A machine cabinet has door openings 1,000 mm wide between corner posts of 50 mm square steel tube. This member closes the opening at top or bottom, flush with the posts, and the same piece must serve in both places. Two doors of up to 6.5 kg turn on M5 shoulder screws that stand vertically in it, 477.5 mm to either side of its middle and 11 mm behind its front face; each screw also takes 22 N sideways. At the top, a machine deck rests on it with up to 1,300 N spread along its length. Eighty are needed a year.

The piece is a straight beam with two threads, so I saw it from 50 x 50 x 5 mm square tube in S235, 1,000 mm long. It matches the posts' faces and welds to them.

Under 1,300 N the bending moment is at most 1,300 x 1,000 / 8 = 162,500 N mm. With a section modulus of 11,800 mm³ that is 14 N/mm². Even with free ends it sags by only 0.27 mm.

The threads ask more of the wall than the load does. An M5 thread gets six turns in 5 mm, while a 3 mm wall would leave fewer than four. The two holes are drilled and tapped through one wall only, at 477.5 mm from the middle and 11 mm from the front face. They lie symmetrically, so the rail turned upside down serves at the top of the opening.

The part in build123d (millimetres):

```python
"""Long rail, drawn as it lies at the bottom of the opening, with its threads in the top.

The origin is the middle of the tube; x runs along it, and the front face is at y = -25.
"""

import math
from build123d import *

RIGHT, BACK, UP = Vector(1, 0, 0), Vector(0, 1, 0), Vector(0, 0, 1)
DOWN = -UP
ORIGIN = (0, 0, 0)
CUT = Mode.SUBTRACT


def both(v):
    return (-v, v)


def grid(xs, ys, zs):
    """Every point with one of the given x, y and z; a single number stands for itself."""
    xs, ys, zs = (v if isinstance(v, (tuple, list, range)) else (v,) for v in (xs, ys, zs))
    return [(x, y, z) for x in xs for y in ys for z in zs]


PITCH = {3: 0.5, 4: 0.7, 5: 0.8, 6: 1, 8: 1.25, 10: 1.5, 12: 1, 16: 2}  # M12 is a fine thread
WIDTH = 1100
TUBE, TUBE_WALL = 50, 5  # wall
INNER_W = WIDTH - 2 * TUBE
DOOR_GAP = 2.5
PIVOT_EDGE = 20
PIVOT_DEEP = 11
HOLE_TABLE = []  # every drilled, tapped and reamed hole of the pieces built so far, for the machine programs


def at(point=ORIGIN, z=UP, x=None):
    """A place whose z and x point the given ways."""
    return Plane(point, x_dir=x or (BACK if abs(z.X) > 0.9 else z.cross(RIGHT).cross(z)), z_dir=z).location


def shifted(points, *by):
    return [Vector(p) + Vector(*by) for p in points]


def rounds(points, way, d, length, mode=Mode.ADD):
    with Locations(*[at(p, way) for p in points]):
        Cylinder(d / 2, length, align=(Align.CENTER, Align.CENTER, Align.MIN), mode=mode)


def cones(points, way, d0, d1, length):
    with Locations(*[at(p, way) for p in points]):
        Cone(d0 / 2, d1 / 2, length, align=(Align.CENTER, Align.CENTER, Align.MIN), mode=CUT)


def drilled(points, way, d, depth, **kind):
    rounds(points, way, d, depth, CUT)
    HOLE_TABLE.extend(dict(at=Vector(p), way=way, d=d, depth=depth, **kind) for p in points)


def tapped(points, way, size, depth, blind=True, pitch=None):
    """Threads at their major diameter; a blind one has three pitches of core hole and the drill's point below it."""
    pitch = pitch or PITCH[size]
    core, deep = round(size - pitch + 0.01, 1), depth + math.ceil(3 * pitch)
    drilled(points, way, size, depth, pitch=pitch, core=core, core_depth=deep if blind else None)
    if blind:
        rounds(points, way, core, deep, CUT)
        cones(shifted(points, way * deep), way, core, 0, 0.3 * core)


def frame_tube(length):
    """Square tube along x."""
    with BuildSketch(Plane.YZ) as sketch:
        RectangleRounded(TUBE, TUBE, TUBE_WALL)
        Rectangle(TUBE - 2 * TUBE_WALL, TUBE - 2 * TUBE_WALL, mode=CUT)
    extrude(sketch.sketch, length / 2, both=True)


def pivot_x(opening):
    return opening / 2 - DOOR_GAP - PIVOT_EDGE


length = INNER_W

with BuildPart() as rail:
    frame_tube(length)
    tapped(grid(both(pivot_x(length)), PIVOT_DEEP - TUBE / 2, TUBE / 2), DOWN, 5, TUBE_WALL, blind=False)

result = rail.part
```
